- Bottom of a welded steel pedestal that carries an industrial robot; it spreads the load to a concrete floor.
- A 250 × 8 mm steel tube, closed at its top, is welded upright on the centre.
- Four 10 mm gussets are welded on the two centre lines, from 125 to 220 mm from the centre.
- Four M20 floor anchors on a 390 mm square.
- Overturning moment up to 2.9 kN·m in any direction, reversing.
- Floor space: 520 mm square at most.
- Dry welding shop. The pedestal is coated after welding.
- 3,000 a year.

The plate has to weld well and stay flat under a reversing moment. I cut it by laser from 20 mm S235, 460 mm square with 25 mm corners, which leaves 10 mm beyond the gussets for their weld. The anchor holes are 22 mm.

The worst case tips the robot over one corner: 2.9 kN·m / 0.55 m = 5.3 kN on one anchor. It acts 151 mm outside the tube, where the corner is about 400 mm wide. 5300 × 151 / (400 × 20²/6) = 30 MPa, so the thickness serves stiffness.

A 120 mm hole in the middle vents the closed tube. Four 6.6 mm holes on a 200 mm circle screw the plate to a fixture while a cutter breaks its upper edges. They end up inside the tube, out of sight.

The model, in build123d:

```python
"""Floor plate."""

import math
from collections import namedtuple
from build123d import *

STOCK = 3
LEAD = 0.6
PITCH = {3: 0.5, 4: 0.7, 5: 0.8, 6: 1, 8: 1.25, 10: 1.5, 12: 1.75, 16: 2}
TAP_DRILL = {3: 2.5, 4: 3.3, 5: 4.2, 6: 5, 8: 6.8, 10: 8.5, 12: 10.2, 16: 14}
CLEAR = {3: 3.4, 4: 4.5, 5: 5.5, 6: 6.6, 8: 9, 10: 11, 16: 18}
POINT = math.tan(math.radians(20)) / 2  # a 140 degree drill point, in diameters
WAY = {"+X": Vector(1, 0, 0), "-X": Vector(-1, 0, 0), "+Y": Vector(0, 1, 0), "-Y": Vector(0, -1, 0), "+Z": Vector(0, 0, 1), "-Z": Vector(0, 0, -1)}
Flat = namedtuple("Flat", "name up level outline height", defaults=(2 * STOCK,))
Bore = namedtuple("Bore", "name up level at d depth fit cord", defaults=(False, 0))
Drill = namedtuple("Drill", "name up level points d depth sink", defaults=(None,))
Spot = namedtuple("Spot", "name up level points d height", defaults=(2 * STOCK,))
Ream = namedtuple("Ream", "name up level points d depth")
Groove = namedtuple("Groove", "name up level outline width depth")
Tap = namedtuple("Tap", "name up level points d depth fine", defaults=(0,))
Plate = namedtuple("Plate", "t outline holes windows", defaults=((), ()))


def polar(r, angle, at=(0, 0)):
    return at[0] + r * math.cos(math.radians(angle)), at[1] + r * math.sin(math.radians(angle))


def ring(d, count, first=0, at=(0, 0)):
    return [polar(d / 2, first + 360 * k / count, at) for k in range(count)]


def grid(du, dv, at=(0, 0)):
    return [(at[0] + a * du / 2, at[1] + b * dv / 2) for a, b in ((1, 1), (-1, 1), (-1, -1), (1, -1))]


def sized(points, d):
    return [(*p, d) for p in points]


def disc(d, at=(0, 0)):
    return [(*at, d / 2)]


def cornered(*corners):
    """The outline through corners (u, v) or (u, v, fillet radius)."""
    if sum(a[0] * b[1] - a[1] * b[0] for a, b in zip(corners, corners[1:] + corners[:1])) < 0:
        corners = corners[::-1]
    points, out = [complex(*c[:2]) for c in corners], []
    for k, p in enumerate(points):
        a, b = p - points[k - 1], points[(k + 1) % len(points)] - p
        a, b = a / abs(a), b / abs(b)
        r = math.copysign(corners[k][2] if len(corners[k]) > 2 else 0, (b / a).imag)
        centre = p + 1j * r * (a + b) / (1 + (b / a).real)
        out.append((centre.real, centre.imag, r))
    return out


def oblong(u0, u1, v0, v1, r=0):
    return cornered((u0, v0, r), (u1, v0, r), (u1, v1, r), (u0, v1, r))


def grown(outline, by):
    return [(u, v, r + by) for u, v, r in outline]


def arcs(outline, inset=0):
    """(start, middle, end, centre, turn) of each corner, as complex numbers; turn is 1, -1, or 0 where it is sharp."""
    centres = [complex(*c[:2]) for c in outline]
    if len(outline) == 1:
        c, r = centres[0], outline[0][2] - inset
        return [(c + r, c - r, c + r, c, 1)]
    normals, out = [], []
    for k, c in enumerate(centres):
        step = c - centres[k - 1]
        lean = (outline[k - 1][2] - outline[k][2]) / abs(step)
        normals.append(step / abs(step) * complex(lean, -math.sqrt(max(1 - lean * lean, 0))))
    for c, (_, _, radius), a, b in zip(centres, outline, normals, normals[1:] + normals[:1]):
        turn, r = math.copysign(1, radius or (b / a).imag), radius - inset
        if r * turn < 1e-6:
            p = c + r * (a + b) / max(1 + (b / a).real, 1e-6)
            out.append((p, p, p, p, 0))
        else:
            swept = turn * math.degrees(math.atan2((b / a).imag, (b / a).real)) % 360
            out.append((c + r * a, c + r * a * complex(*polar(1, turn * swept / 2)), c + r * b, c, turn))
    return out


def xyz(axis, level, u, v):
    return Vector({"X": (level, u, v), "Y": (u, level, v), "Z": (u, v, level)}[axis[-1]])


def sketch(outline, axis="Z", level=0, inset=0):
    """The outline as a face square to an axis."""
    at = lambda p: xyz(axis, level, p.real, p.imag)
    if len(outline) == 1:
        return Face(Wire.make_circle(outline[0][2] - inset, Plane(xyz(axis, level, *outline[0][:2]), z_dir=WAY["+" + axis[-1]])))
    corners, edges = arcs(outline, inset), []
    for (start, middle, end, _, turn), following in zip(corners, corners[1:] + corners[:1]):
        if turn:
            edges.append(Edge.make_three_point_arc(at(start), at(middle), at(end)))
        if abs(following[0] - end) > 1e-5:
            edges.append(Edge.make_line(at(end), at(following[0])))
    return Face(Wire(edges))


def prism(outline, axis, start, end, draft=0, edge=0, inset=0):
    """The outline extruded along an axis, with draft toward its end and a radius on the end's edges."""
    with BuildPart() as p:
        if draft:
            loft([sketch(outline, axis, start, inset), sketch(outline, axis, end, inset + abs(end - start) * math.tan(math.radians(draft)))], ruled=True)
        else:
            extrude(sketch(outline, axis, start, inset), end - start, WAY["+" + axis[-1]])
        if edge:
            fillet([e for e in p.edges() if all(abs((e @ t).dot(WAY["+" + axis[-1]]) - end) < 1e-4 for t in (0, 0.5))], edge)
    return p.part


def pocket(*args, **sizes):
    add(prism(*args, **sizes), mode=Mode.SUBTRACT)


def spun(profile, axis="Z", at=(0, 0)):
    """Corners (radius, place along the axis[, fillet]) revolved about an axis through at."""
    plane = Plane(xyz(axis, 0, *at), x_dir=WAY["-Z" if axis != "Z" else "+X"], z_dir=WAY["+" + axis])
    with BuildPart() as p:
        revolve(plane * sketch(cornered(*profile), "Y"), Axis(plane.origin, plane.z_dir))
    return p.part


def seat(up, level, at=(0, 0), turn=0):
    """The place of a piece that stands on a face: its z looks the way of the face, its x lies at an angle from the face's first axis."""
    return Plane(xyz(up, level, *at), x_dir=xyz(up, 0, *polar(1, turn)), z_dir=WAY[up]).location


def pitch(cut):
    return cut.fine or PITCH[cut.d]


def tap_drill(cut):
    return cut.d - cut.fine if cut.fine else TAP_DRILL[cut.d]


def ream_drill(cut):
    return round(cut.d - (0.2 if cut.d < 13 else 0.5), 1)


def drilled_depth(cut):
    return cut.depth + (2 * pitch(cut) if isinstance(cut, Tap) else 1.5 if isinstance(cut, Ream) else 0)


def cutter(cut):
    """What one machined feature takes away."""
    if isinstance(cut, Flat):
        return [prism(cut.outline, cut.up, cut.level, cut.level + cut.height * int(cut.up[0] + "1"))]
    if isinstance(cut, Groove):
        outer, inner = (prism(grown(cut.outline, side * cut.width / 2), cut.up, cut.level, cut.level - cut.depth * int(cut.up[0] + "1")) for side in (1, -1))
        return [outer - inner]
    r = cut.d / 2
    if isinstance(cut, Bore):
        mouth = [(r + LEAD + 0.5, 0.5), (r, -LEAD)] if cut.fit else [(r, 0.5)]
        return [seat(cut.up, cut.level, cut.at) * spun([(0, 0.5), *mouth, (r, -cut.depth), (0, -cut.depth)])]
    if isinstance(cut, Spot):
        profile = [(0, cut.height), (r, cut.height), (r, 0), (0, 0)]
    else:
        core = tap_drill(cut) / 2 if isinstance(cut, Tap) else ream_drill(cut) / 2 if isinstance(cut, Ream) else r
        sink = getattr(cut, "sink", None)
        mouth = [(sink[0] / 2, 1), (sink[0] / 2, -sink[1]), (r, -sink[1])] if sink else [(r, 1)]
        step = [(r, -cut.depth), (core, -cut.depth)] if core < r else []
        profile = [(0, 1), *mouth, *step, (core, -drilled_depth(cut)), (0, -drilled_depth(cut) - 2 * core * POINT)]
    tool = spun(profile)
    return [seat(cut.up, cut.level, p) * tool for p in cut.points]


def machine(cuts):
    for cut in cuts:
        add(cutter(cut), mode=Mode.SUBTRACT, clean=False)


def pierce(holes, axis, start, end):
    if holes:
        add([prism(disc(d, (u, v)), axis, start, end) for u, v, d in holes], mode=Mode.SUBTRACT)


def plate(piece):
    extrude(sketch(piece.outline), piece.t, (0, 0, 1))
    pierce(piece.holes, "Z", 0, piece.t)
    for window in piece.windows:
        pocket(window, "Z", 0, piece.t)


PEDESTAL_T = 20
FLOOR_PLATE = Plate(PEDESTAL_T, oblong(-230, 230, -230, 230, 25), [(0, 0, 120), *sized(grid(390, 390), 22)])
FLOOR_PLATE_HOLES = Drill("fixture holes", "+Z", PEDESTAL_T, ring(200, 4), CLEAR[6], PEDESTAL_T + 1)  # inside the column
piece = FLOOR_PLATE
cuts = [FLOOR_PLATE_HOLES]

with BuildPart() as p:
    plate(piece)
    machine(cuts)

result = p.part
```
